This lever works the latch that locks a lifter's arm folded or raised. It sits on a 16 mm shaft with flats 12 mm apart; positions are back and down from the shaft as seen with the arm folded, and turn with the arm. Folded, it shares a 29 kN pull equally with a link, through a catch pin with a 14 mm neck at 22/67. Raised, it must itself hook a hardened 16 mm stud at 99/22 and hold 6.5 kN without slipping off. An 8 mm pin in the arm, 30 mm from the shaft and 23.5 degrees below the backward horizontal, has to limit the swing to 22 degrees. The spring resists with up to 1.7 N m, and the hand force at an M10 ball knob should stay under 30 N. We build 400 a year.

Any play between catch pin, hook and stop would shorten the hold, so I put all of them in one 10 mm plate. It is laser-cut from 450 HB wear plate: the hook rubs on a hardened stud, and this plate arrives hard, with no heat treatment to warp it.

The catch pin's eye is reamed to 14 mm in a 26 mm wide limb. Half of 29 kN over 12 x 10 mm is 121 MPa. The eye's inner edge is countersunk for the fillet on the pin's shoulder.

A tail reaches back to the stud and hooks more than 7 mm past its centre. Its bearing face is undercut by 4 degrees, so load draws it in, and a 42 degree ramp lets it snap shut. A curved slot, 9 mm wide, gives the stop pin its 22 degrees. The knob's M10 thread is 68 mm from the shaft, which makes 1.7/0.068 = 25 N.

CAD program (OpenSCAD, mm):

```openscad
// Tilt lever. One plate holds the knob, the catch pin, the slot for the stop and the tail that holds the arm raised, so that no play lies between them.

$fn = 180;

LEAD = 0.5;
TOOL_R = 0.5;
TILT_Y = -52;
TILT_Z = 117;
LIFT_Z = 197;
FLAT_T = 10;
CATCH_Y = -130;
CATCH_Z = 130;
CATCH_NECK_D = 14;
STUD_Y = 6;
STUD_Z = 118;
STUD_D = 16;
LATCH_Y = -152;
LATCH_D = 16;
LATCH_AF = 12;
LATCH_RANGE = 22;
LATCH_HUB = 15;
LINK_W = 26;
LINK_R = 4;
HOOK_NOSE = 7;
HOOK_TIP = 2.5;
TAIL_PLAY = 1.5;
TAIL_UNDERCUT = 4;
TAIL_RAMP = 42;
TAIL_TOE = 16;
TAIL_BACK = 26;
TAIL_THROAT = 35;
LEVER_LEN = 68;
LEVER_RISE = 5;
LATCH_STOP_R = 30;
LATCH_STOP_D = 8;
SLOT_PLAY = 0.5;
eps = 0.01;

function polar(r, a) = r * [cos(a), sin(a)];

function bearing(v) = atan2(v.y, v.x);

// Points on an arc from angle a to angle b, both ends included.
function arc(centre, r, a, b) =
    let (n = max(1, ceil($fn * abs(b - a) / 360)))
    [for (i = [0:n]) centre + polar(r, a + (b - a) * i / n)];

// The outer corner b of a counterclockwise outline, rounded between its neighbours a and c.
function fillet(a, b, c, r) =
    let (
        heading = bearing(b - a),
        turn = (bearing(c - b) - heading + 360) % 360,
        centre = b - polar(r * tan(turn / 2), heading) + polar(r, heading + 90)
    )
    arc(centre, r, heading - 90, heading - 90 + turn);

CATCH = [CATCH_Y - TILT_Y, CATCH_Z - TILT_Z];
LATCH = [LATCH_Y - TILT_Y, LIFT_Z - TILT_Z];
STUD_FOLDED = [TILT_Z - STUD_Z, STUD_Y - TILT_Y];
STOP_BEARING = bearing(STUD_FOLDED - LATCH) - LATCH_RANGE / 2;
KNOB_EYE = polar(LEVER_LEN, 180 - LEVER_RISE);
CATCH_EYE = CATCH - LATCH;

// A slot from the origin to the point end.
module slot(end, w) {
    rotate(bearing(end))
        hull() {
            circle(d = w);
            translate([norm(end), 0]) circle(d = w);
        }
}

// A slot of width w along an arc about the origin, with round ends.
module slot_arc(r, start, sweep, w) {
    polygon(concat(
        arc([0, 0], r + w / 2, start, start + sweep),
        arc([0, 0], r - w / 2, start + sweep, start)
    ));
    for (a = [start, start + sweep])
        rotate(a) translate([r, 0]) circle(d = w);
}

// A hook from the latch shaft to the catch stud, with an undercut nose and a ramp.
module tail_outline() {
    stud = STUD_FOLDED - LATCH;
    r = STUD_D / 2 + TAIL_PLAY;
    centre = [norm(stud), -TAIL_PLAY];
    root = centre + polar(r, TAIL_UNDERCUT);
    throat = centre + polar(r, -90 - TAIL_THROAT);
    nose = root + polar(HOOK_NOSE + TAIL_PLAY, 90 + TAIL_UNDERCUT);
    tip = nose + [HOOK_TIP, 0];
    toe = tip + polar((tip.y + TAIL_TOE) / cos(TAIL_RAMP), TAIL_RAMP - 90);
    back = [centre.x, -TAIL_BACK];
    heel = [toe.x, -TAIL_BACK];

    rotate(bearing(stud))
        polygon(concat(
            [
                throat + polar((LATCH_HUB - 2 - throat.y) / sin(TAIL_THROAT), 180 - TAIL_THROAT),
                [0, LATCH_HUB],
                [0, -LATCH_HUB],
                back
            ],
            fillet(back, heel, toe, LINK_R),
            fillet(heel, toe, tip, LINK_R),
            fillet(toe, tip, nose, 1),
            fillet(tip, nose, root, LEAD),
            arc(centre, r, TAIL_UNDERCUT, -90 - TAIL_THROAT)
        ));
}

// From the hub on the latch shaft to the eye of the catch pin.
module link_outline() {
    circle(LATCH_HUB);
    slot(CATCH_EYE, LINK_W);
}

// The reamed eye, countersunk for the fillet at the pin's shoulder.
module catch_eye_bore() {
    translate(CATCH_EYE) {
        translate([0, 0, -eps]) cylinder(d = CATCH_NECK_D, h = FLAT_T + 2 * eps);
        translate([0, 0, FLAT_T - TOOL_R])
            cylinder(r1 = CATCH_NECK_D / 2, r2 = CATCH_NECK_D / 2 + TOOL_R + eps, h = TOOL_R + eps);
    }
}

module double_flat() {
    intersection() {
        circle(d = LATCH_D + 0.1);
        square([LATCH_AF + 0.2, 2 * LATCH_D], center = true);
    }
}

slack = SLOT_PLAY / LATCH_STOP_R * 180 / PI;

module swing_slot(w) {
    slot_arc(LATCH_STOP_R, STOP_BEARING + slack, LATCH_RANGE - 2 * slack, w);
}

difference() {
    linear_extrude(FLAT_T)
        difference() {
            union() {
                link_outline();
                tail_outline();
                slot(KNOB_EYE, 2 * LATCH_HUB);
                swing_slot(LATCH_STOP_D + 2 * FLAT_T);
            }
            double_flat();
            swing_slot(LATCH_STOP_D + 2 * SLOT_PLAY);
            translate(KNOB_EYE) circle(d = 10);
        }
    catch_eye_bore();
}
```
